At the tail of a quadcopter a video antenna, 4.9 mm in diameter and 23 mm long, must stand wholly above the deck and survive crashes. The craft flies nose down by 20 to 25 degrees.

Datum: x across from the centreline, y toward the tail, z up from the base plate's underside. Two 3.5 mm standoffs stand at (±8.5, 32.4), free from z = 4 to 17. The deck above them lies from z = 17 to 19. It has a V-shaped notch with its tip at (0, 27.5), radius 1.5 mm, opening to x = ±6.5 at y = 35.5.

A receiver lies below: keep x = ±5.5 clear under z = 7. The antenna's thin lead arrives from the front, inside the bay. Some crews will also want to tie on a T-shaped receiver aerial, 2.4 mm thick.

Quantity: 200 a year. It must come off without cutting the lead.

A rigid mast would snap or lever on the deck, so this is TPU, injection moulded.

An 8 mm tube leans back 20 degrees, so the antenna stands near upright in forward flight. The antenna rests on a shoulder 15 mm up the tube, which puts its lowest edge at about z = 21.4, clear of the deck. The bore is 4.8 mm for 8 mm of grip, then opens out. Between the deck and the shoulder about 3 mm of tube holds only the lead, and can fold in a crash.

Two sleeves with 3.3 mm bores stretch over the standoffs. They end 0.04 mm above them, so the deck holds them down. A wedge fills the V notch and steadies the tube. The web starts at z = 8.1, above the receiver.

A slot in the tube's front admits the lead. Two open hooks at the back take the T aerial. The mould's core pin follows the leaning tube, so the sleeves are drilled afterwards in a jig.

The part in OpenSCAD (millimetres):

```openscad
// Antenna mount.

$fn = 96;
eps = 0.01;

BOTTOM_T = 3;
TOP_T = 2;
BAY = 14;                       // clear height between the base plate and the deck, and the standoffs' length
TOP_Z = BOTTOM_T + BAY;
DECK_Z = TOP_Z + TOP_T;
POST_D = 3.5;
REAR_X = 8.5;
REAR_Y = 32.4;
SHOULDER_Z = TOP_Z + 0.04;      // above the standoffs, so that the deck presses the sleeves down
TOP_BACK = 35.5;
NOTCH_Y = 27.5;
NOTCH_HALF = 6.5;
NOTCH_R = 1.5;
NOTCH_BACK_R = 0.5;
SQUEEZE = 0.1;
SKIN = 1;
CAP_Z = BOTTOM_T + SKIN;
LEAD_IN = 0.3;
SLEEVE_D = 5.6;
SLEEVE_BORE = POST_D - 2 * SQUEEZE;
SLEEVE_TOP = SHOULDER_Z;
WEB_Z = 8.1;
WEB_FRONT = 30.9;
TUBE_D = 8;
TUBE_BORE = 5.3;
TUBE_LEAN = 20;
TUBE_Y = 31.8;                  // the tube's axis crosses WEB_Z at TUBE_Y
TUBE_L = 38.6;
ANTENNA_D = 4.9;
ANTENNA_SEAT = 15;
SEAT_BORE = 3.6;
ANTENNA_GRIP = 8;               // the bore is tight for this length, and opens out above it
RINGS_Z = [6, 7.9];
COAX_SLOT = [6, 3];
COAX_AT = 3.8;
RIB_D = 2.6;
RIB_TOP = 27;
RIB_SLANT = 6;                  // the rib up the tube's front runs out this far along the tube
CRADLE_X = 4.9;                 // a T antenna can be tied into these
CRADLE_AT = 4.2;
CRADLE_OUT = 5;
CRADLE_D = 2.4;
CRADLE_T = 0.8;


// Places children in the tube's frame, with z along its axis.
module on_tube() {
    translate([0, TUBE_Y, WEB_Z]) rotate([-TUBE_LEAN, 0, 0]) children();
}

// The tube's bore, carried on past its mouth. The antenna stands on a shoulder; a rod from below pushes it out.
module tube_room(past = 1) {
    tight = (ANTENNA_D - SQUEEZE) / 2;
    mouth = TUBE_BORE / 2 + LEAD_IN;
    rotate_extrude()
        polygon([
            [0, -2], [SEAT_BORE / 2, -2], [SEAT_BORE / 2, ANTENNA_SEAT],
            [tight, ANTENNA_SEAT], [tight, ANTENNA_SEAT + ANTENNA_GRIP],
            [TUBE_BORE / 2, TUBE_L - LEAD_IN], [mouth, TUBE_L],
            [mouth, TUBE_L + past], [0, TUBE_L + past]
        ]);
}

// The way in for the coaxial lead, square to the tube
module coax_way() {
    reach = (COAX_SLOT[0] - COAX_SLOT[1]) / 2;
    translate([0, 0, COAX_AT]) rotate([90, 0, 0])
        linear_extrude(TUBE_D)
            hull()
                for (y = [-reach, reach])
                    translate([0, y]) circle(d = COAX_SLOT[1]);
}

// The tube's outside, with a rounded rim.
module tube() {
    translate([0, 0, -2])
        rotate_extrude()
            hull() {
                square([TUBE_D / 2, TUBE_L + 2 - LEAD_IN]);
                square([TUBE_D / 2 - LEAD_IN, TUBE_L + 2]);
                translate([TUBE_D / 2 - LEAD_IN, TUBE_L + 2 - LEAD_IN])
                    circle(LEAD_IN, $fn = 32);
            }
}

module rib() {
    translate([0, (RIB_D - TUBE_D) / 2 + 0.1, RIB_TOP])
        rotate([-RIB_SLANT, 0, 0])
            translate([0, 0, 6 - RIB_TOP])
                cylinder(d = RIB_D, h = RIB_TOP - 6);
}

// Fills the top plate's notch.
module wedge() {
    half_angle = atan(NOTCH_HALF / (TOP_BACK - NOTCH_Y));
    back_x = NOTCH_HALF - NOTCH_BACK_R / tan(45 - half_angle / 2);
    translate([0, 0, WEB_Z])
        linear_extrude(DECK_Z - WEB_Z)
            hull() {
                translate([0, NOTCH_Y + NOTCH_R / sin(half_angle)]) circle(NOTCH_R);
                for (x = [-back_x, back_x])
                    translate([x, TOP_BACK - NOTCH_BACK_R]) circle(NOTCH_BACK_R);
            }
}

module sleeve() {
    difference() {
        translate([0, 0, CAP_Z]) cylinder(d = SLEEVE_D, h = SLEEVE_TOP - CAP_Z);
        for (z = RINGS_Z)
            translate([0, 0, z])
                rotate_extrude()
                    translate([SLEEVE_D / 2 + 0.1, 0]) circle(0.2, $fn = 30);
    }
}

module sleeve_bore() {
    translate([0, 0, CAP_Z - eps]) {
        cylinder(d = SLEEVE_BORE, h = BAY + eps);
        cylinder(r1 = SLEEVE_BORE / 2 + LEAD_IN + eps, r2 = SLEEVE_BORE / 2, h = LEAD_IN + eps);
    }
}

module cradle() {
    rotate([90, 0, 90])
        linear_extrude(2 * CRADLE_T, center = true)
            difference() {
                translate([0, CRADLE_AT - CRADLE_D / 2 - CRADLE_T])
                    square([CRADLE_OUT, CRADLE_D + 2 * CRADLE_T]);
                translate([CRADLE_OUT, CRADLE_AT]) circle(d = CRADLE_D);
            }
}

// As it leaves the mould, with solid sleeves.
module antenna_mount_blank() {
    difference() {
        union() {
            difference() {
                on_tube() {
                    tube();
                    rib();
                }
                translate([-TUBE_D, TUBE_Y - TUBE_D, WEB_Z - TUBE_D])
                    cube([2 * TUBE_D, 2 * TUBE_D, TUBE_D]);
            }
            translate([-REAR_X, WEB_FRONT, WEB_Z])
                cube([2 * REAR_X, REAR_Y + SLEEVE_D / 2 - 0.2 - WEB_FRONT, SLEEVE_TOP - WEB_Z]);
            wedge();
            for (x = [-REAR_X, REAR_X])
                translate([x, REAR_Y, 0]) sleeve();
            on_tube()
                for (x = [-CRADLE_X, CRADLE_X])
                    translate([x, 0, 0]) cradle();
        }
        on_tube() {
            tube_room();
            coax_way();
        }
    }
}


difference() {
    antenna_mount_blank();
    for (x = [-REAR_X, REAR_X])
        translate([x, REAR_Y, 0]) sleeve_bore();
}
```
